- Before each stroke's cuts, brass strip 0.6 mm thick must be pulled to its exact place by 2 mm holes pierced in it. This pin enters one of them.
- It sits in a plate that comes down and clamps the strip. Heights are from that plate's lower face.
- Bore in the plate: 3.016 mm up to 7 mm, then 4.5 mm up to 20 mm, where a flat plate closes it.
- A coil spring, 4 mm outside and 3 mm inside, fills the bore from 10 to 20 mm and pushes the pin down.
- Under the strip is a free hole, 2.5 mm wide and at least 2.5 mm deep.
- The strip may arrive up to 0.4 mm out of place.
- After a misfeed the pin meets solid strip and must give way completely.
- Up to 400 strokes a minute. 360 pins a year.

The pin has to catch a misplaced hole, centre it, and yield if there is none.

It stands 2 mm below the plate. The first 1.2 mm is a cone that starts at 1 mm diameter, so it finds a 2 mm hole up to 0.5 mm off. The next 0.8 mm is a cylinder of 1.984 mm. This is longer than the strip is thick and leaves 0.008 mm a side. Because the tip leads the plate by 2 mm, it moves the strip before the strip is clamped.

The 3 mm shank has the same 0.008 mm a side in its bore. A 4 mm collar rests on the step at 7 mm and carries the spring. Above it, a 2.5 mm tail keeps the spring straight and ends at 16.8 mm. The pin can therefore rise 3.2 mm, more than the 2 mm needed on solid strip.

The thin tip rubs and knocks at every stroke, so it is M2, turned, hardened and ground.

The model, in OpenSCAD:

```openscad
// Pilot, the lower face of its plate on z = 0. Its tail guides the spring and stops on the flat plate that closes the bore.

$fn = 96;

STRIPPER_T = 20;
GUIDE_GAP = 0.008;
PIERCE_D = 2;
SHANK_D = 3;
PILOT_D = PIERCE_D - 2 * GUIDE_GAP;
PILOT_PROUD = 2;
PILOT_NOSE = 1.2;
PILOT_TIP = [[1, -PILOT_PROUD], [PILOT_D, PILOT_NOSE - PILOT_PROUD], [PILOT_D, 0], [SHANK_D, 1]];
COLLAR_D = 4;
COLLAR_Z = 7;
COLLAR_TOP = 10;
TAIL_D = 2.5;
RETRACT = 3.2;

end = STRIPPER_T - RETRACT;

// A round body from its half section, as [diameter, z].
module turned(outline) {
    rotate_extrude()
        polygon([for (p = outline) [p[0] / 2, p[1]]]);
}

turned(concat(
    [[0, -PILOT_PROUD]],
    PILOT_TIP,
    [
        [SHANK_D, COLLAR_Z],
        [COLLAR_D, COLLAR_Z],
        [COLLAR_D, COLLAR_TOP],
        [TAIL_D, COLLAR_TOP],
        [TAIL_D, end],
        [0, end]
    ]
));
```
